The working head of a dispensing robot needs a housing that keeps fingers and adhesive out and comes off for service. Datum: the tool shaft's axis, and the underside of the head floor's front.

- Rear frame: a channel 137.4 mm wide, its flanges from 30 to 103 mm behind the axis. M3 threads in both, 37 behind, at heights 9, 106, 201 and 295.
- Floor: front edge 31.7 ahead; an M3 thread in each side, 3 behind, height 5.
- Parts inside reach 342 high and 30.5 ahead of the axis.
- A separate bottom cover closes the underside from 27.6 behind the axis rearward, 23 below the datum.
- Three clamps for a 16 mm cable bundle, one M3 screw each: on the front 13 left, heights 12 (thread in the floor) and 176; on the left side 10 ahead, height 206.
- The head travels at 1 m/s. 400 a year.

One piece should enclose front, sides and top, since fewer joints let in less adhesive. A laser-cut blank of 1.2 mm DC01 does it with three bends: two for the sides and one for the top, which folds back between the side walls with 0.1 mm of room each side. The rear stays open for the frame, so the cover slides off forward.

It measures 140 by 136 by 368 mm. That leaves 1.3 mm ahead of the parts inside and 1.8 mm above them. The front ends just below the floor's front, while the sides reach further down at the rear and meet the bottom cover.

Five screws in each side hold it, through 3.6 mm holes that forgive folding errors. The sheet is too thin for a thread, so two cable clamps get clinch nuts. The lowest is screwed through the cover into the floor. All three clamps must come off first, since the bundle is held behind the head and has too little slack to follow the cover forward. White powder is the finish.

The model, in FreeCAD:

```python
"""Head cover. The origin is on the tool shaft's axis, 2 mm below the brief's datum, so heights here are 2 mm more; the front looks toward -y."""

import FreeCAD as App
import Part
from FreeCAD import Vector

COARSE = {3: 3.6, 4: 4.8}  # in folded covers
CLINCH_HOLE = 4.2
SHEET = 1.2


def both(half, middle=0):
    return middle - half, middle + half


def grid(across, along):
    return [(a, b) for a in across for b in along]


BRIDGE_Y = 163
BEAM_FRONT = 39
RIB_TOP = 43
HEAD_Y = 56
HEAD_HALF, HEAD_FRONT, HEAD_TOP, HEAD_LOW, HEAD_CROWN, HEAD_R = 70, -33, 347, -21, 8, 3
SPINE_BACK = BRIDGE_Y + BEAM_FRONT - RIB_TOP - HEAD_Y
SPINE_HALF = HEAD_HALF - SHEET - 0.1
SPINE_FRONT = 30
HEAD_STEP = SPINE_FRONT - 2 * SHEET
HEAD_SCREWS, FLOOR_SCREW = grid((37,), (11, 108, 203, 297)), (3, 7)
CLAMP_HEIGHTS = (18, 182)
SIDE_CLAMP = (-6, 221)
CLAMP_SCREW = (-13, -4)


def block(xs, ys, zs):
    """A box between limits."""
    return Part.makeBox(xs[1] - xs[0], ys[1] - ys[0], zs[1] - zs[0], Vector(xs[0], ys[0], zs[0]))


def drill(point, direction, d, depth):
    """A cutter that enters the face at point and runs 1 mm past both ends."""
    return Part.makeCylinder(d / 2, depth + 2, point - direction, direction)


def outline(points, radii):
    """A closed face with square corners, each with its own rounding."""
    corners = []
    for i, (p, r) in enumerate(zip(points, radii)):
        u = (points[i - 1] - p).normalize()
        v = (points[(i + 1) % len(points)] - p).normalize()
        middle = p + (u + v) * (r * (1 - 0.5 ** 0.5))
        corners.append((p + u * r, middle, p + v * r))
    edges = []
    for i, (start, middle, end) in enumerate(corners):
        edges.append(Part.LineSegment(corners[i - 1][2], start).toShape())
        if radii[i]:
            edges.append(Part.Arc(start, middle, end).toShape())
    return Part.Face(Part.Wire(edges))


def prism(axis, limits, corners):
    """An outline drawn in the two other coordinates, in the order x, y, z, and extruded between limits. A corner (a, b, radius) is rounded."""
    k = "XYZ".index(axis)
    points = [Vector(*corner[:2][:k], limits[0], *corner[:2][k:]) for corner in corners]
    radii = [corner[2] if len(corner) > 2 else 0 for corner in corners]
    way = [0, 0, 0]
    way[k] = limits[1] - limits[0]
    return outline(points, radii).extrude(Vector(*way))


crown, flat, side = HEAD_TOP - HEAD_CROWN, HEAD_HALF - HEAD_R, HEAD_HALF - SHEET

# top, bent down at the front
top = prism("X", both(SPINE_HALF), [
    (SPINE_BACK, HEAD_TOP),
    (HEAD_FRONT, HEAD_TOP, HEAD_CROWN),
    (HEAD_FRONT, crown - 5),
    (HEAD_FRONT + SHEET, crown - 5),
    (HEAD_FRONT + SHEET, HEAD_TOP - SHEET, HEAD_CROWN - SHEET),
    (SPINE_BACK, HEAD_TOP - SHEET),
])
cheeks = []
for s in (-1, 1):
    top = top.cut(block(both(2, s * (flat + 2)), both(3, HEAD_FRONT), (0, crown)))
    cheeks.append(prism("X", both(SHEET / 2, s * (side + SHEET / 2)), [
        (HEAD_FRONT + HEAD_R, crown - 5),
        (SPINE_BACK, crown - 5),
        (SPINE_BACK, HEAD_TOP, HEAD_CROWN / 2),
        (HEAD_FRONT + HEAD_R, HEAD_TOP, HEAD_CROWN / 2),
    ]))

# front and sides
wall = prism("Z", (HEAD_LOW, crown - SHEET), [
    (-HEAD_HALF, SPINE_BACK),
    (-HEAD_HALF, HEAD_FRONT, HEAD_R),
    (HEAD_HALF, HEAD_FRONT, HEAD_R),
    (HEAD_HALF, SPINE_BACK),
    (side, SPINE_BACK),
    (side, HEAD_FRONT + SHEET, HEAD_R - SHEET),
    (-side, HEAD_FRONT + SHEET, HEAD_R - SHEET),
    (-side, SPINE_BACK),
])
cover = wall.multiFuse([top] + cheeks).removeSplitter()

# step below the front
cover = cover.cut(prism("X", both(HEAD_HALF + 1), [
    (HEAD_FRONT - 5, HEAD_LOW - 5),
    (HEAD_STEP, HEAD_LOW - 5),
    (HEAD_STEP, 0, 2),
    (HEAD_FRONT - 5, 0),
]))

# screws through both sides
holes = [drill(Vector(-HEAD_HALF, y, z), Vector(1, 0, 0), COARSE[3], 2 * HEAD_HALF) for y, z in HEAD_SCREWS + [FLOOR_SCREW]]

# clamps: two on the front, one turned onto the left side
for height, d in zip(CLAMP_HEIGHTS, (COARSE[3], CLINCH_HOLE)):
    holes.append(drill(Vector(CLAMP_SCREW[0], HEAD_FRONT, height + CLAMP_SCREW[1]), Vector(0, 1, 0), d, SHEET))
holes.append(drill(Vector(-HEAD_HALF, SIDE_CLAMP[0] + CLAMP_SCREW[1], SIDE_CLAMP[1] + CLAMP_SCREW[0]), Vector(1, 0, 0), CLINCH_HOLE, SHEET))

result = cover.cut(holes).removeSplitter()
Part.show(result)
```
